- Carries a robot's main joint: it ties the link, the bearing's inner ring and the drive gear into one shaft. Three per robot, 450 a year.
- Datum: the link's face, z = 0. The link has a 90 mm seat 7 mm deep, an 8 mm dowel hole at 56 mm radius and eleven M8 threads on a 112 mm circle. Seen from the gear and counted anticlockwise from the dowel hole, the threads lie at 45° to 345° in steps of 30°.
- Crossed roller bearing: 90 mm bore, 25 mm wide, seated at z = 54, with twelve 9 mm holes on the 112 mm circle.
- Gear: 90 mm bore, starting at z = 79. It must be clocked to the hub by an 8 mm dowel through one of the bearing's holes.
- A lip seal runs on 130 mm diameter between z = 41 and 53.
- A 65 mm cable tube passes through the middle.
- Peak torque 996 N m, in both directions.

The torque passes from gear to link through a stack of faces, so the hub is a stiff spacer with a spigot at each end. It is turned from thick C45 tube.

The 130 mm body is 54 mm long and forms both the seal's track and the bearing's shoulder. After turning, the track is plunge-ground to Ra 0.2 to 0.8 µm, as a turned spiral would carry grease past the lip. The upper spigot, 89.98 mm, runs 31 mm: 25 for the bearing and 6 to centre the gear. The lower one, 89.92 mm, enters the link by 6 mm. A 70 mm bore clears the cable tube by 2.5 mm all round.

Eleven of the twelve positions are 9 mm holes for long M8 screws that clamp gear, bearing and hub to the link. At 25 kN each and 0.15 friction they hold 11 × 25 × 0.15 × 56 mm = 2300 N m, over twice the peak. The twelfth is reamed for the gear's dowel, and another reamed hole underneath clocks the hub to the link.

CAD program (CadQuery, mm):

```python
"""Joint hub, drawn at its height in the joint: the link's face, the brief's z = 0, lies at z = 80 here."""

from math import cos, radians, sin
import cadquery as cq

PLAY = 0.04  # twice this comes off the lower spigot's diameter, half of it off the upper one's
LEAD_IN = 0.5
CLEARANCE = 9  # M8


def polar(r, angle):
    return r * cos(radians(angle)), r * sin(radians(angle))


def circle_of(d, count):
    return [polar(d / 2, 180 / count + k * 360 / count) for k in range(count)]


BEARING_BORE, INNER_CIRCLE, SCREW_COUNT = 90, 112, 12  # RU148
HUB_FOOT, BEARING_SEAT, HUB_D, HUB_BORE, HUB_PILOT = 80, 134, 130, 70, 6
GEAR_BACK = 163

HUB_CIRCLE = circle_of(INNER_CIRCLE, SCREW_COUNT)
GEAR_DOWEL, HUB_SCREWS = HUB_CIRCLE[:1], HUB_CIRCLE[1:]  # one of the bearing's holes passes the dowel that clocks the gear on its hub
GEAR_DOWEL_HELD = 18
HUB_DOWEL = [(INNER_CIRCLE / 2, 0)]
DOWEL_D = 8


def level(z):
    return cq.Workplane("XY", origin=(0, 0, z))


lower_spigot = level(HUB_FOOT - HUB_PILOT).circle(BEARING_BORE / 2 - PLAY).extrude(HUB_PILOT)
upper_spigot = level(BEARING_SEAT).circle((BEARING_BORE - PLAY / 2) / 2).extrude(GEAR_BACK + 2 - BEARING_SEAT)

hub = (
    level(HUB_FOOT)
    .circle(HUB_D / 2)
    .extrude(BEARING_SEAT - HUB_FOOT)
    .edges("%CIRCLE")
    .chamfer(LEAD_IN)
    .union(lower_spigot)
    .union(upper_spigot)
    .faces(">Z")
    .workplane(origin=(0, 0, 0))
    .hole(HUB_BORE)
    .faces("<Z or >Z")
    .edges()
    .chamfer(LEAD_IN)
)

result = (
    hub.copyWorkplane(level(BEARING_SEAT))
    .pushPoints(HUB_SCREWS)
    .circle(CLEARANCE / 2)
    .cutBlind(-(BEARING_SEAT - HUB_FOOT))
    .copyWorkplane(level(BEARING_SEAT))
    .pushPoints(GEAR_DOWEL)
    .circle(DOWEL_D / 2)
    .cutBlind(-(GEAR_DOWEL_HELD + 1))
    .copyWorkplane(level(HUB_FOOT))
    .pushPoints(HUB_DOWEL)
    .circle(DOWEL_D / 2)
    .cutBlind(11)
)
```
